- Pierces the gas pocket of a battery pouch in a vacuum chamber, so that the gas gets out before the final seal. Five work side by side.
- Datum: the underside of the beam that drives them, in its raised position. The beam moves 20 mm down.
- Holder: a steel strip 12 mm thick under the beam, with a 3 mm bore and a cross screw for each needle. It must allow a single needle to be changed.
- Stripper: a sprung plate with 4.5 mm holes, whose lower face is 38 mm below the datum at rest. Raised points must stay inside it.
- Film: two layers of 0.11 mm aluminium laminate, on a trough 48 mm below the datum. The trough's slot is 8 mm wide and 14 deep.
- The hole should be as wide as the needle.
- Force: up to 79 N on each, at 8 bar.
- Acid electrolyte wets the points. 500 a year.

The beam's travel sets the length. At the bottom of the stroke the trough's top is 28 mm below the beam. A needle of 33 mm with a 5 mm point would bring its full diameter just level with the trough's top. That is too short: the film sinks into the 8 mm slot as it is pierced, and each millimetre that it sinks would leave the hole about 0.55 mm narrower than the needle. The needle is therefore 35 mm long with the same point, so that its full diameter goes 2 mm below the trough's top. Its tip then ends 7 mm down in the 14 mm slot. At rest the point stays 3 mm inside the stripper. How far the film sinks is not known, so needles of 35 mm must first be tried on a pouch. If the holes are still narrower than the shank, the needle can grow to 37 mm, which leaves its point 1 mm inside the stripper.

- **Material:** 420 stainless can be hardened, so the point stays sharp, and it resists the electrolyte better than plain tool steel. The needle is turned with stock, hardened, then ground on shank and point.
- **Shank:** 2.96 mm, a close sliding fit in the 3 mm bore. It is plain, so the cross screw can hold it anywhere. Its flat top bears on the beam, which takes the thrust.
- **Buckling:** 23 mm stands free. π² × 200,000 × 3.77 / (4 × 23²) gives 3.5 kN, far above 79 N.
- **Point:** a cone of about 31° with a 0.2 mm flat at its tip.

CAD program (FreeCAD, mm):

```python
"""Needle."""

import FreeCAD as App
import Part
from FreeCAD import Vector

ROD_PLAY = 0.04
NEEDLE_D = 3
NEEDLE_L = 35  # takes the full diameter 2 mm below the trough's top
NEEDLE_POINT = 5
NEEDLE_TIP = 0.1

r = (NEEDLE_D - ROD_PLAY) / 2
point = Part.makeCone(NEEDLE_TIP, r, NEEDLE_POINT, Vector(0, 0, -NEEDLE_L))
rod = Part.makeCylinder(r, NEEDLE_L - NEEDLE_POINT, Vector(0, 0, NEEDLE_POINT - NEEDLE_L))

result = point.fuse(rod).removeSplitter()
Part.show(result)
```
